- Floor of a ventilated safety cabinet. It catches spills that get past the work surface and closes the enclosure, which must hold 500 Pa.
- Datum: middle of the width, outer face of the rear wall, underside.
- Fits between side walls 1197 mm apart and against a rear wall 1.5 mm thick, whose corners have 1.5 mm inside radius.
- The front leans back 7° from vertical and meets the floor 773.5 mm from the datum.
- An armrest hooks over the front edge, 105 mm up the slope. Three M4 screws hold it at x = -450, 0 and 450, 22 mm below that edge.
- Drain socket, 17.1 mm bore, underneath at x = 480, 430 mm from the datum.
- Four supports, running front to back, bring down 390 N. The armrest adds 100 N.
- Ethanol, water, some bleach.
- 2,000 a year.

The pan must be tight and resist disinfectant, so it is 1.5 mm 304, laser cut, with a single bend. Its rear edge and both ends are welded to the walls.

The front upstand does two jobs: it dams the spill and acts as a beam. Half the supports' load plus the armrest's is 295 N. On a 1.5 × 105 mm strip over 1197 mm (I = 145,000 mm⁴) that gives about 0.4 mm of sag, without counting the floor.

The supports' studs are to be welded on, so the floor has one hole, the 16 mm drain, which lies inside the socket's bore. The armrest's three 5.4 mm holes take clinched nuts and sit some 80 mm above the floor, clear of a normal spill. Their screws are set in sealant, as the bare threads would leak at 500 Pa. Rear corners are rounded to 1.5 mm to fit the wall's bends. The floor is level, so the last film has to be wiped out. Bleach pits 304 if it is left on, so it must be rinsed off with water first.

CAD program (build123d, mm):

```python
"""Pan."""

from itertools import pairwise
from math import cos, radians, sin
from build123d import *

T = 1.5
CLINCH = {3: (4.2, 6.3, 1.5), 4: (5.4, 7.9, 2), 5: (6.4, 8.7, 2), 6: (8.7, 11, 4)}  # shank, body, height
HALF = 600
DEPTH = 775
SLOPE = 7
SIN, COS = sin(radians(SLOPE)), cos(radians(SLOPE))
INSIDE = HALF - T
PAN_V = 105
DRAIN = (480, -430)
ARMREST_SCREWS = [(x, -22) for x in (-450, 0, 450)]  # x, and v from the pan's front edge


def yz(v, w):
    """y and z, from the datum, of a place v up the sloping front and w out of it. The pan's outer face is at w = -T."""
    return -DEPTH + v * SIN - w * COS, v * COS + w * SIN


def at_height(z, w):
    """The place at height z that stands w before the sloping front."""
    return -DEPTH + (z * SIN - w) / COS, z


CUT = Mode.SUBTRACT
FRONT = Pos(0, -DEPTH, 0) * Rot(90 - SLOPE, 0, 0)  # turns x, v, w into x, y, z from the datum


def folded(*points, t=T, r=None):
    """Sketches the section of a folded sheet. It lies left of the line through the points; r: inside radii."""
    line = [Vector(p) for p in points]
    left = [(b - a).normalized().rotate(Axis.Z, 90) for a, b in pairwise(line)]
    other = [p + (m + n) * (t / (1 + m.dot(n))) for p, m, n in zip(line, left[:1] + left, left + left[-1:])]
    with BuildSketch() as section:
        Polygon(*line, *other[::-1], align=None)
        for k, radius in enumerate(r or [t] * (len(line) - 2), 1):
            corners = (other[k], line[k]) if left[k - 1].cross(left[k]).Z > 0 else (line[k], other[k])
            for corner, size in zip(corners, (radius, radius + t)):
                fillet(section.vertices().sort_by_distance(corner)[0], size)
    add(section.sketch)


def circles(d, places, mode=Mode.ADD):
    with Locations(*places):
        Circle(d / 2, mode=mode)


with BuildPart() as pan:
    with BuildSketch(Plane.YZ):
        folded(yz(PAN_V, -T), at_height(0, -T), (-T, 0))
    extrude(amount=INSIDE, both=True)
    fillet(pan.edges().filter_by(Axis.Z).group_by(Axis.Y)[-1], T)
    with Locations(DRAIN):
        Hole(8)
    with BuildSketch(Plane(FRONT)), Locations((0, PAN_V)):
        circles(CLINCH[4][0], ARMREST_SCREWS)
    extrude(amount=-2 * T, mode=CUT)

result = pan.part
```
